This is the upper surface of a drone's wing between the body and the joint for the outer panel, from 92 to 495 mm left of the centreline, with a NACA 4415 section of 360 mm chord. Carbon spars carry the bending; the skin lies on the body's wing box out to 102 mm, on 3 mm ribs at 216 and 330 mm and on a broad rib from 445 mm, meets a lower skin at both edges, and carries up to about 1.2 kPa of lift. Two M5 bolts with 8.5 mm heads on bonded 10 mm washers are reached from above at 460 mm, 62 and 248 mm behind the leading edge, and an M4 bolt at 484 mm, 108 mm behind it; the sun can heat the surface to 50 °C, and 40 are needed a year.

With the bending in the spars, the skin only has to hold its shape between supports about 113 mm apart and, closed with the lower skin, to stiffen the wing against twist, so it should be thin and light. Polycarbonate sheet of 0.635 mm, vacuum-formed, ends up about 0.48 mm thick. A printed nylon skin of 0.8 mm would weigh about 40% more.

The section is constant along the span, so the tool is simple. The trailing edge turns in, which gives the lower skin an edge to meet. Once bonded on, the skin stops 0.2 mm short of the body's edge at 92 mm and of the joint at 495 mm.

Three 9.5 mm holes let the bolt heads through. They are smaller than the 10 mm washers, so those can't come out once the skin is on.

Polycarbonate 403 mm long grows by about 0.8 mm from 20 to 50 °C, and the spars hardly at all. The skin is therefore bonded on warm, at 50 °C, so that it is taut when it cools. Made 402.6 mm long at 20 °C, it would then be 403.4 mm long in a space of 403 mm, and its M5 holes would lie 0.7 mm too far out, where the heads have only 0.5 mm of room. The model therefore draws the skin at its size when bonded, and then scales form, trim and hole places by 0.998. At 20 °C the skin is 401.8 mm long, with its holes 367.1 and 391.0 mm from the inner end; at 50 °C it is 402.6 mm long, and the holes lie over their bolts. Without that scale the lower skin would be 0.7 mm longer along the chord than this one, so its designer is asked for the same.

The model, in build123d:

```python
"""Left inner top skin. x runs outward from the aircraft's centreline, y aft from 30% of the chord (the leading edge is at y = -108), z up from the chord line."""

import math
from collections import namedtuple
from functools import cache
from itertools import pairwise
from build123d import *

BOND, BUTT = 0.1, 0.08  # glue line; what each half of a shell stands off its parting
Foil = namedtuple("Foil", "thick camber")
WING_FOIL = Foil(0.15, 0.04)
FOIL_POLES = ((0, 0, 0, 1, 0), (0, 0.25, 0, 1, 1.4), (1 / 15, 0.44, 0.12, -0.7, 0.9), (0.2, 0.66, 1.5, 0, 1), (0.4, 0.54, 1.12, 0, 1),
              (2 / 3, 0.4, 1.12, 0, 1), (1, 0, 0, 0, 1))
SPAR_AT, EDGE, SKIN = 0.3, 2, 0.48  # share of the chord ahead of the spar; trailing edge; formed skin
CHORD = 360
BOX_X = 92
BREAK_X = 495
BOOM_BOLT_Y = (-46, 140)
JOINER_BOLT_X = 484
POST_D = 13
HEAD_ROOM = 9.5
BOOM_X = 460
COLD = 0.998  # size at 20 °C, as made, of a skin that fits at 50 °C, as bonded
FAR = 1200  # beyond any piece
CUT = Mode.SUBTRACT
UP = (0, 0, 1)


def about(middle, size):
    return middle - size / 2, middle + size / 2


def block(x=(-FAR, FAR), y=(-FAR, FAR), z=(-FAR, FAR), mode=Mode.ADD, on=None):
    """A box between limits; a single number is a size about the middle."""
    limits = [v if isinstance(v, tuple) else about(0, v) for v in (x, y, z)]
    with Locations(*[place * Pos(*[(a + b) / 2 for a, b in limits]) for place in on or [Pos()]]):
        Box(*[b - a for a, b in limits], mode=mode)


def foil_poles(foil, chord, side, wall=0, reach=1):
    """Poles of the upper (side 1) or lower surface, a wall's thickness inside, over that share of the chord."""
    poles = [Vector(0, (s - SPAR_AT) * chord + aft * wall, chord * (side * t * foil.thick + c * foil.camber) + side * (s * EDGE / 2 - inward * wall))
             for s, t, c, aft, inward in FOIL_POLES]
    kept = []
    while poles:
        kept.append(poles[0])
        poles = [a + (b - a) * math.sqrt(reach) for a, b in pairwise(poles)]
    return kept


def skin_section(foil, x, chord, side, reach=1):
    outer, inner = ([p + Vector(x, 0, 0 if k else side * BUTT) for k, p in enumerate(foil_poles(foil, chord, side, wall, reach))] for wall in (0, SKIN))
    inner[-1] = Vector(x, outer[-1].Y, inner[-1].Z)
    return Face(Wire([Edge.make_bezier(*outer), Edge.make_line(outer[-1], inner[-1]), Edge.make_bezier(*inner[::-1]), Edge.make_line(inner[0], outer[0])]))


SKIN_BOLTS = [*[(BOOM_X, y) for y in BOOM_BOLT_Y], (JOINER_BOLT_X, 0)]


def inner_skin_cutouts(side):
    """Above: the bolts' holes. Below: the window over the boom."""
    with BuildSketch() as cuts:
        if side > 0:
            with Locations(*SKIN_BOLTS):
                Circle(HEAD_ROOM / 2)
        else:
            with Locations((BOOM_X, sum(BOOM_BOLT_Y) / 2)):
                SlotCenterToCenter(BOOM_BOLT_Y[1] - BOOM_BOLT_Y[0], POST_D + 7, rotation=90)
    return cuts.sketch


@cache
def make_inner_skin(side):
    ends, edge = (BOX_X + 2 * BOND, BREAK_X - 2 * BOND), (1 - SPAR_AT) * CHORD
    with BuildPart() as skin:
        loft([skin_section(WING_FOIL, x, CHORD, side) for x in ends], ruled=True)
        block(ends, (edge - SKIN, edge), tuple(sorted((side * BUTT, side * (EDGE - SKIN) / 2))))  # the trailing edge turns in
        extrude(Pos(0, 0, -FAR) * inner_skin_cutouts(side), 2 * FAR, dir=UP, mode=CUT)
    return skin.part


# As made at 20 °C, midway between the body's edge and the joint
result = Pos((1 - COLD) * (BOX_X + BREAK_X) / 2, 0, 0) * scale(make_inner_skin(1), by=COLD)
```
